Six of these hold the 4 kg plastic skirt of a waiter robot to its steel chassis plate, so 1,200 are needed a year. Each sits on the plate's top face at 252 mm from the centre, where an M4 × 8 screw comes up from below through the 4 mm plate, because nobody can reach inside once the skirt is on. The skirt's inner face is round, with a radius of 269.9 mm at 2 mm above the plate's top; it leans outward by 12 mm in 100 and stays straight up to 45 mm above the plate, and a guest's foot or a chair may knock it with 150 N.

The screw arrives from below with 4 mm left to bite, so the bracket itself must be the nut. That sets the sheet: 4 mm S235, tapped M4 after bending. It is laser-cut, bent once and zinced.

The upright leg leans with the skirt and is glued to it, so no screw head shows outside. It ends about 42 mm above the plate, just below the point where the skirt's wall starts to curve.

The width is 24 mm. A flat leg touches a round wall only at its edges, and at this width the gap in the middle is 12² / (2 × 270) = 0.27 mm, which glue fills. If one bracket took the whole 150 N halfway up its leg, the foot would see 150 × 20 / 53 = 57 MPa at its tapped hole.

The part in CadQuery (millimetres):

```python
"""Skirt bracket. Its origin is its screw on the chassis plate; the leg leans with the skirt's band."""

import math
import cadquery as cq

HEM_Z, HEM_R = 30, 268
BELL_Z = 130
BELL_R = 280
SKIRT_WALL = 3.6
BAND_LEAN = math.atan2(BELL_R - HEM_R, BELL_Z - HEM_Z)
BRACKET_R = 252
BRACKET_T, BRACKET_W, BRACKET_H = 4, 24, 40
CHASSIS_Z = 70
CHASSIS_T = 4
CHASSIS_TOP = CHASSIS_Z + CHASSIS_T

inside = HEM_R + (CHASSIS_TOP + BRACKET_T / 2 - HEM_Z) * math.tan(BAND_LEAN) - SKIRT_WALL / math.cos(BAND_LEAN)
knee = math.sqrt(inside ** 2 - (BRACKET_W / 2) ** 2) - BRACKET_R - BRACKET_T / 2 - 0.05

# the sheet's corners lie either side of its middle line
miter = BRACKET_T / 2 * math.tan((math.pi / 2 - BAND_LEAN) / 2)
tip_x = knee + BRACKET_H * math.tan(BAND_LEAN)
tip_z = BRACKET_T / 2 + BRACKET_H
dx = BRACKET_T / 2 * math.cos(BAND_LEAN)
dz = BRACKET_T / 2 * math.sin(BAND_LEAN)

result = (
    cq.Workplane("XZ")
    .polyline([
        (-8, 0),
        (knee + miter, 0),
        (tip_x + dx, tip_z - dz),
        (tip_x - dx, tip_z + dz),
        (knee - miter, BRACKET_T),
        (-8, BRACKET_T),
    ])
    .close()
    .extrude(BRACKET_W / 2, both=True)
    .edges(cq.selectors.NearestToPointSelector((knee - miter, 0, BRACKET_T)))
    .fillet(BRACKET_T)
    .edges(cq.selectors.NearestToPointSelector((knee + miter, 0, 0)))
    .fillet(2 * BRACKET_T)
    .cut(cq.Workplane("XY").circle(4 / 2).extrude(6, both=True))  # M4
)
```
